Seal the joint between a hot-air tool's blower housing and its heater tube. All places are from the tube's axis.

- Housing: plastic, flat face 70 across.
- Heater tube: steel, 48 outside. Its end must stand directly on the housing's face, so it passes through your part.
- Steel flange on the tube: 71 across. When the tube stands on the housing, 2.5 mm remains between flange and housing.
- Four 3.5 mm screws at radius 30.5, at 45°, 135°, 225° and 315°.
- A 4 mm earth pin at radius 29, at -70°.

Air pressure is about 3 kPa. The joint may reach 150 °C, where a cut-out trips, and should also slow the heat on its way to the plastic. It is opened when a heating element is changed. 3,000 a year.

At 150 °C ordinary rubber hardens, so the gasket is silicone. It also conducts heat poorly, which helps the plastic housing.

The gap is fixed at 2.5 mm by the tube standing on the housing. Sheet of 3 mm is therefore squeezed by 0.5, or 17%. That is enough to seal 3 kPa over faces that aren't perfectly flat, and the screws can't crush it further.

A flat ring with five holes needs no mould, only a cutting die. The ring is 72 mm outside, so it covers both faces, and its 48 mm bore fits the tube. The screw holes are 3.8 mm and the pin's hole 4. The narrowest land, between pin hole and bore, is 3 mm, wide enough not to tear when the joint is opened.

The model, in build123d:

```python
"""Heater gasket."""

import math
from build123d import *

FLANGE_BOLT_R = 30.5
GASKET_D = 72
GASKET_SHEET = 3
EARTH_PIN_R = 29
EARTH_PIN_ANGLE = -70
HEATER_D = 48
PRONG_D = 4
BASE = (Align.CENTER, Align.CENTER, Align.MIN)


def polar(radius, angle, about=(0, 0)):
    return about[0] + radius * math.cos(math.radians(angle)), about[1] + radius * math.sin(math.radians(angle))


FLANGE_BOLTS = [polar(FLANGE_BOLT_R, 45 + 90 * k) for k in range(4)]
EARTH_PIN = polar(EARTH_PIN_R, EARTH_PIN_ANGLE)


def rod(d, z0, z1, at=(0, 0)):
    return Solid.make_cylinder(d / 2, z1 - z0, Plane((*at, z0)))


def drill(d, z0, z1, *places):
    """Holes along z in the part that is being built."""
    add([rod(d, z0, z1, at) for at in places or [(0, 0)]], mode=Mode.SUBTRACT)


def sleeve(outside, bore, length):
    with BuildPart() as piece:
        Cylinder(outside / 2, length, align=BASE)
        drill(bore, 0, length)
    return piece.part


outside = GASKET_D
thickness = GASKET_SHEET

with BuildPart() as ring:
    add(sleeve(outside, HEATER_D, thickness))
    drill(PRONG_D, 0, thickness, EARTH_PIN)
    drill(3.8, 0, thickness, *FLANGE_BOLTS)

result = ring.part
```
